A push-along engine runs on O gauge rails and on the floor. It needs four wheels, 2,000 a year.

- Standard: flange 1.3 to 1.5 mm deep and 0.75 to 1.5 mm wide, root radius 0.5 to 0.7 mm, width at least 4.4 mm.
- Back to opposite flange face is at most 29.5 mm, with the wheel backs set 28.2 mm apart.
- Axle: a 3.03 mm steel seat, 5 mm long, ending at a 4 mm shoulder. The wheel must grip it without a key, and the seat must not stand proud.
- Room: the nearest part of the body is 14.4 mm from the axle's centre. The frame hangs 4.5 mm below that centre and must clear the rails by 5 mm.
- A 90 N pull must not remove the wheel.
- Children touch it: no lead, no sharp edges.

A flange this thin must survive falls and rail joints, which wood would not. I use unleaded C260 brass, turned from bar.

A 21 mm tread lifts the frame 6 mm clear of the rails, and the 24 mm flange stays 2.4 mm from the body. The flange is 1.5 mm deep and 1.2 mm thick, so back to opposite face is 28.2 + 1.2 = 29.4 mm. Its tip is fully rounded, to ride past rail joints. The tread is coned 1 in 20, which steers the wheelset back to the middle.

The wheel is 5 mm wide, flush with the axle's end. Its bore is reamed to 3 mm for a press fit, with a 0.25 mm chamfer at the back to lead it on. Back, bore and tread are cut in one holding so that they run true.

A 1 mm deep ring milled in the face leaves a hub and a rim to look at. Left square, both edges of this ring and the bore's edge at the face would miss the need for no sharp edges, so all three are rounded by 0.2 mm and left free of burrs.

The part in FreeCAD (millimetres):

```python
"""Wheel."""

import FreeCAD as App
import Part
from FreeCAD import Vector

FLANGE_D, FLANGE_T, ROOT_R = 24, 1.2, 0.5
TREAD_D, TREAD_CONE, RIM_R = 21, 1 / 20, 0.5
WHEEL_W, WHEEL_BORE = 5, 3
BORE_CHAMFER = 0.25  # lead-in at the wheel's back
RECESS_D, HUB_D, RECESS_DEPTH = 17, 5, 1
LIP_R = 0.2  # rounds the ring's edges and the bore's edge at the face

AXIS = Vector(1, 0, 0)


def rings(shape, x):
    """The full circles around the axis at x, smallest first."""
    found = [
        e
        for e in shape.Edges
        if isinstance(e.Curve, Part.Circle)
        and len(e.Vertexes) == 1
        and abs(e.Curve.Center.x - x) < 1e-3
    ]
    return sorted(found, key=lambda e: e.Curve.Radius)


def wheel_blank():
    """From the back (x = 0) to the face, without bore and recess."""
    root = Vector(FLANGE_T, TREAD_D / 2)
    rim = Vector(WHEEL_W, TREAD_D / 2 - TREAD_CONE * (WHEEL_W - FLANGE_T))
    crest, shoulder = Vector(FLANGE_T / 2, FLANGE_D / 2), (FLANGE_D - FLANGE_T) / 2
    back, front = Vector(0, shoulder), Vector(FLANGE_T, shoulder)
    outline = Part.makePolygon([back, Vector(), Vector(WHEEL_W, 0), rim, root, front])
    flange = Part.Arc(front, crest, back).toShape()
    profile = Part.Face(Part.Wire(outline.Edges + [flange]))
    blank = profile.revolve(Vector(), AXIS, 360)
    blank = blank.makeFillet(ROOT_R, rings(blank, FLANGE_T)[:1])
    return blank.makeFillet(RIM_R, rings(blank, WHEEL_W))


def recess_ring():
    """Ring with a slot-shaped section, centred on the face."""
    floor, top = WHEEL_W - RECESS_DEPTH, WHEEL_W + RECESS_DEPTH
    inner, outer = HUB_D / 2 + RECESS_DEPTH, RECESS_D / 2 - RECESS_DEPTH
    section = [
        Part.Arc(Vector(top, inner), Vector(WHEEL_W, HUB_D / 2), Vector(floor, inner)),
        Part.LineSegment(Vector(floor, inner), Vector(floor, outer)),
        Part.Arc(Vector(floor, outer), Vector(WHEEL_W, RECESS_D / 2), Vector(top, outer)),
        Part.LineSegment(Vector(top, outer), Vector(top, inner)),
    ]
    profile = Part.Face(Part.Wire([s.toShape() for s in section]))
    return profile.revolve(Vector(), AXIS, 360)


bore = Part.makeCylinder(WHEEL_BORE / 2, WHEEL_W, Vector(), AXIS)

wheel = wheel_blank().cut(recess_ring()).cut(bore)
wheel = wheel.makeChamfer(BORE_CHAMFER, rings(wheel, 0)[:1])

# all but the rim's, which is round already
lips = [e for e in rings(wheel, WHEEL_W) if e.Curve.Radius < RECESS_D / 2 + 1e-3]
result = wheel.makeFillet(LIP_R, lips)
Part.show(result)
```
